Datum: the top face of a damper's inner tube, 35 mm outside, with a socket 32.3 mm across and 7.5 mm deep. The guide closes this tube, centres it in the outer tube (44.5 mm bore) and carries the rod's bush: 22 mm bore, 25.06 mm outside, 15 mm long, its lower end 7 mm below the datum.

A seal's steel washer, 44.5 mm across, lies 18 mm above the datum. Its lips hang 7.7 mm below that, within 30 mm diameter; the lowest, 26.5 to 28 mm across, must press lightly on a flat floor. A 40 x 2.5 mm O-ring has to seal guide, washer and outer tube against each other.

Oil that creeps past the bush must return to the space between the tubes, outside that lowest lip. Side load on the bush is 2.9 kN; the rod's end stop pushes up with 4 kN. 4,000 a year.

The guide lines up three things: bush, inner tube and outer tube. It is pressed and sintered in steel. Spigot and bush seat are then turned in one chucking, so they share an axis, and the outside is ground to 44.45 mm.

The spigot is 32.32 mm across and 7 mm long. It is only 0.02 mm tight in the socket, so it hardly squeezes the bush. The bush seat, 25.01 mm, ends at a 23 mm step that stops the bush from moving up.

On top, a pocket 33.5 mm across and 7.5 mm deep takes the seal's lips; the lowest presses 0.2 mm on its floor. A 3.5 mm bevel at the outer edge makes the O-ring's corner.

One 2 mm drain runs from the pocket's floor, outside the lowest lip, down into the space between the tubes. It leans 25°, and the underside is coned to match, so the drill starts square.

CAD program (CadQuery, mm):

```python
"""Rod guide. z = 0 is the shoulder that bears on the inner tube."""

from math import radians, tan
import cadquery as cq

SOCKET_D = 32.3
LEAD, LEAD_L = 0.4, 1  # lead-in of each press fit
GUIDE_D = 44.45
GUIDE_H = 18
GUIDE_SPIGOT = 7
GUIDE_PRESS = 0.02  # light, so that it doesn't close the bush
POCKET_D, POCKET_DEPTH, GUIDE_LAND_D = 33.5, 7.5, 36
DRAIN_D, DRAIN_R, DRAIN_LEAN = 2, 20, 25
BUSH_D, BUSH_L, BUSH_STOP_D = 25.01, 15, 23  # the middle of H7
ORING_BEVEL = 3.5
DRAIN_Z = (DRAIN_R - GUIDE_LAND_D / 2) * tan(radians(DRAIN_LEAN))


def turned(*profile):
    """A body of revolution from (diameter, z) corners."""
    return (
        cq.Workplane("XZ")
        .polyline([(d / 2, z) for d, z in profile])
        .close()
        .revolve(360, (0, 0), (0, 1))
    )


spigot, floor, bush_end = SOCKET_D + GUIDE_PRESS, GUIDE_H - POCKET_DEPTH, BUSH_L - GUIDE_SPIGOT
cone = (GUIDE_D - GUIDE_LAND_D) / 2 * tan(radians(DRAIN_LEAN))  # square to the drain's drill
nose = [(BUSH_D, LEAD_L - GUIDE_SPIGOT), (BUSH_D + 2 * LEAD, -GUIDE_SPIGOT), (spigot - 2 * LEAD, -GUIDE_SPIGOT), (spigot, LEAD_L - GUIDE_SPIGOT)]
body = turned(*nose, (spigot, 0), (GUIDE_LAND_D, 0), (GUIDE_D, cone), (GUIDE_D, GUIDE_H - ORING_BEVEL), (GUIDE_D - 2 * ORING_BEVEL, GUIDE_H),
              (POCKET_D, GUIDE_H), (POCKET_D, floor), (BUSH_STOP_D, floor), (BUSH_STOP_D, bush_end), (BUSH_D, bush_end))
drain = (
    cq.Workplane(cq.Plane(cq.Location((DRAIN_R, 0, DRAIN_Z), (0, -DRAIN_LEAN, 0))))
    .circle(DRAIN_D / 2)
    .extrude(GUIDE_H, both=True)
)

result = body.cut(drain)
```
